- Holds a 96-well plate down while a needle is drawn out of its seal.
- Datum: the needle's axis. The needle is 1.4 mm thick where it passes the foot. Well mouths are about 7 mm across, at a pitch of 9 mm.
- Two ground rods of 3 mm, at x 10, y ±5, carry the foot and have to sit firmly in it. Two springs round them press on its top with up to 13 N together.
- It works in a slot that leaves 12 mm in front of and behind the needle.
- At the rinsing place it comes down on a 15 mm cup round the needle. The cup's rim is flat and reaches to x 9.
- Wet with buffer, water and alcohol.
- 1,000 a year.

The force comes down 10 mm beside the needle, so the foot is a small flat arm. It is laser-cut from 3 mm stainless steel 304, which stands the liquids.

The 8 mm hole is wider than a well's mouth, so the foot presses on the plate round the well and leaves the pierced part of the seal free. Round the hole runs a ring 3 mm wide.

At the rods the foot broadens to 19 mm. There it overlaps the cup's rim, close to the springs, so it lands without much tilt. It stays 2.5 mm clear of the slot.

Bending is slight: 13 x 10 = 130 N mm on 13 mm of width gives about 7 MPa. The thickness serves the rods, which are gripped over one diameter. Their holes are drilled and reamed to 2.97 mm for a press fit, as a laser's edge is too rough for that.

The model, in FreeCAD:

```python
"""Stripper foot. Holds the plate down while the needle is drawn out."""

import math
import FreeCAD as App
import Part
from FreeCAD import Vector

LEFT, RIGHT = SIDES = -1, 1
STRIPPER_X, STRIPPER_Y, STRIPPER_ROD, STRIPPER_T = 10, 5, 3, 3
PRESS = 0.03


def outline(*corners):
    """A polygon; a corner's third number is its radius."""
    points = [Vector(x, y, 0) for x, y, r in corners]
    arcs = []
    for i, (x, y, r) in enumerate(corners):
        p = points[i]
        back = (points[i - 1] - p).normalize()
        ahead = (points[(i + 1) % len(points)] - p).normalize()
        half = back.getAngle(ahead) / 2
        length = r / math.tan(half)
        middle = p + (back + ahead).normalize() * (r / math.sin(half) - r)
        arcs.append((p + back * length, middle, p + ahead * length))
    edges = []
    for i, (start, middle, end) in enumerate(arcs):
        edges.append(Part.LineSegment(arcs[i - 1][2], start).toShape())
        edges.append(Part.Arc(start, middle, end).toShape())
    return Part.Face(Part.Wire(edges))


def stripper_holes():
    return [Part.makeCylinder((STRIPPER_ROD - PRESS) / 2, STRIPPER_T, Vector(STRIPPER_X, s * STRIPPER_Y, 0)) for s in SIDES]


foot = outline((-7, -7, 6.9), (4, -7, 6), (STRIPPER_X - 2, -9.5, 3), (STRIPPER_X + 4.5, -9.5, 3), (STRIPPER_X + 4.5, 9.5, 3), (STRIPPER_X - 2, 9.5, 3), (4, 7, 6), (-7, 7, 6.9)).extrude(Vector(0, 0, STRIPPER_T))
foot = foot.cut(Part.makeCylinder(8 / 2, STRIPPER_T))
for hole in stripper_holes():
    foot = foot.cut(hole)

result = foot
Part.show(result)
```
